A small interface board needs a housing on the upright wall of a car's passenger footwell. Five are wanted a year.

Datum: the board's middle, projected onto the wall; x across, y up, z out from the wall.

- The board is 110 × 80 × 1.6 mm, with holes for 2.9 mm tapping screws at x = ±50, y = ±35. Keep at least 20 mm free above it.
- Five 4 mm leads arrive from above at x = 0, ±18 and ±36, 16 mm off the wall, in grommets made for 8 mm holes.
- A USB plug up to 12 mm across comes from below at x = 0, 22 mm off the wall.
- The wall has M4 threads at x = ±84, y = 0.
- A flat lid closes the front and must come off for service.

The car shakes gently; feet may knock the housing.

Five a year do not pay for a mould, so the case is printed in PETG, which is tough enough for a knock from a shoe. It stands on its floor in the printer, with the open side up.

The body is 150 × 104 × 36 mm with 3 mm walls. This leaves 17 mm beside the board and 9 mm above and below it for the leads. Four round posts lift the board 8 mm off the floor, so 23 mm remain above it. Their 2.3 mm bores take the tapping screws directly. Square corner blocks, joined to the walls, do the same for the lid's screws.

The top wall has five 8 mm holes for the grommets, and the bottom wall a 14 mm hole for the USB plug. Two ears on the floor, with 4.5 mm holes at x = ±84, lie outside the walls, so the case can be unscrewed without opening it.

The part in CadQuery (millimetres):

```python
"""Board case."""

import cadquery as cq

SIDES = (1, -1)  # right, left
CLEARANCE = {3: 3.4, 4: 4.5, 5: 5.5, 6: 6.6, 8: 9, 10: 11, 16: 17.5}
BOARD_HOLES = [(a * 50, b * 35) for a in SIDES for b in SIDES]
CASE_L, CASE_W, CASE_H, CASE_WALL, CASE_POST = 150, 104, 36, 3, 8
CASE_SCREWS = [(a * 68, b * 45) for a in SIDES for b in SIDES]
CASE_EARS = [(s * 84, 0) for s in SIDES]
TERMINAL_X = (-36, -18, 0, 18, 36)  # cable entries along the top wall
ENTRY_D = 8
ENTRY_Z = 16
USB_Z = 22

CASE_ENTRIES = [(ENTRY_Z, x) for x in TERMINAL_X]

ears = (
    cq.Workplane("XY")
    .pushPoints(CASE_EARS)
    .rect(24, 24)
    .extrude(CASE_WALL)
    .edges("|Z")
    .fillet(5)
)
cavity = (
    cq.Workplane("XY", origin=(0, 0, CASE_WALL))
    .rect(CASE_L - 2 * CASE_WALL, CASE_W - 2 * CASE_WALL)
    .extrude(CASE_H - CASE_WALL)
    .edges("|Z")
    .fillet(3)
)
screw_posts = cq.Workplane("XY").pushPoints(CASE_SCREWS).rect(10, 10).extrude(CASE_H)
board_posts = cq.Workplane("XY").pushPoints(BOARD_HOLES).circle(3.5).extrude(CASE_WALL + CASE_POST)

case = (
    cq.Workplane("XY")
    .rect(CASE_L, CASE_W)
    .extrude(CASE_H)
    .edges("|Z")
    .fillet(6)
    .cut(cavity)
    .union(ears)
    .union(screw_posts)
    .union(board_posts)
)

case = (
    case.copyWorkplane(cq.Workplane("XY", origin=(0, 0, CASE_WALL)))
    .pushPoints(CASE_EARS)
    .hole(CLEARANCE[4], CASE_WALL)
    .copyWorkplane(cq.Workplane("XY", origin=(0, 0, CASE_WALL + CASE_POST)))
    .pushPoints(BOARD_HOLES)
    .hole(2.3, CASE_POST + 1)
    .copyWorkplane(cq.Workplane("XY", origin=(0, 0, CASE_H)))
    .pushPoints(CASE_SCREWS)
    .hole(2.3, 10)
    .copyWorkplane(cq.Workplane("ZX", origin=(0, CASE_W / 2, 0)))
    .pushPoints(CASE_ENTRIES)
    .hole(ENTRY_D, CASE_WALL)
    .copyWorkplane(cq.Workplane("XZ", origin=(0, -CASE_W / 2, 0)))
    .pushPoints([(0, USB_Z)])  # for the USB plug
    .hole(14, CASE_WALL)
)

result = case
```
